We need a fixed lower stop for a lift's carriage. It is glued into a blind hole, 8.2 mm across and 4 mm deep, in the top of a 6 mm plate. Heights are from that top face.

The carriage comes down with the head of an M3 cap screw, 5.5 mm across, on the post's axis. The head must meet a urethane disc, 8 mm across and 3 mm thick, with the disc's top at 11 mm. The disc is glued to the post, which must keep it from creeping sideways. The hardest steady push is 165 N.

A limit switch stands beside it. Up to 5 mm high, one of its screw heads comes to 4.3 mm from the post's axis; above that, the switch's side is 6.3 mm away. The post's height sets where the travel ends, so it must repeat from piece to piece. 200 a year, indoors.

The disc's underside belongs at 8 mm, and the hole goes 4 mm down, so the disc's seat is 12 mm above the post's foot. I sink that seat in a cup 2 mm deep and 8.2 mm wide, which makes the post 14 mm long. The cup holds the disc sideways and limits its bulge, and 1 mm still stands out for the screw head to meet.

A cup needs a wall, so the head is 10 mm across with 0.9 mm round the disc. At that size it wouldn't pass the switch's screw, so the lower 10 mm is an 8 mm stem. It clears the screw by 0.3 mm, and the head begins 6 mm above the plate. The stem's 50 mm² sees only 3 MPa.

It is turned from 10 mm 6061 bar, whose skin serves as the head. Both ends are faced. The 12 mm from the foot to the cup's floor sets the stop, so that is the size to hold, rather than the length. The foot has a 0.4 mm chamfer to enter its hole.

CAD program (build123d, mm):

```python
"""Stop post. z = 0 is its foot, 4 mm below the plate's top face."""

from build123d import *

EDGE = 0.4  # edge breaks and lead-ins
DROP = 180
ROD_L = 270
BLOCK_H = 64
BLOCK_TOP = -9
BLOCK_Z = BLOCK_TOP - BLOCK_H
STOP_T = 3
STOP_SCREW_HEAD = 3
BUMPER_D = 8
BUMPER_HOLE_D = 8.2
PAD_T, POST_D, POST_HEAD, POST_CUP, POST_SINK = 3, 10, 4, 2, 4
PAD_Z = BLOCK_Z - STOP_T - STOP_SCREW_HEAD - DROP - PAD_T
POST_L = PAD_Z + POST_CUP + ROD_L + POST_SINK
LOW = (Align.CENTER, Align.CENTER, Align.MIN)
HIGH = (Align.CENTER, Align.CENTER, Align.MAX)


def above(points, z):
    """Hole places on a face that looks up."""
    return Locations(*[Pos(x, y, z) for x, y in points])


def bore(d, depth, lead_in=0):
    """A flat-bottomed hole at the current places."""
    Cylinder(d / 2, depth, align=HIGH, mode=Mode.SUBTRACT)
    if lead_in:
        Cone(d / 2, d / 2 + lead_in, lead_in, align=HIGH, mode=Mode.SUBTRACT)


with BuildPart() as post:
    Cylinder(BUMPER_D / 2, POST_L, align=LOW)
    chamfer(post.edges().sort_by(Axis.Z)[0], EDGE)
    with above([(0, 0)], POST_L):
        Cylinder(POST_D / 2, POST_HEAD, align=HIGH)
        bore(BUMPER_HOLE_D, POST_CUP)

result = post.part
```
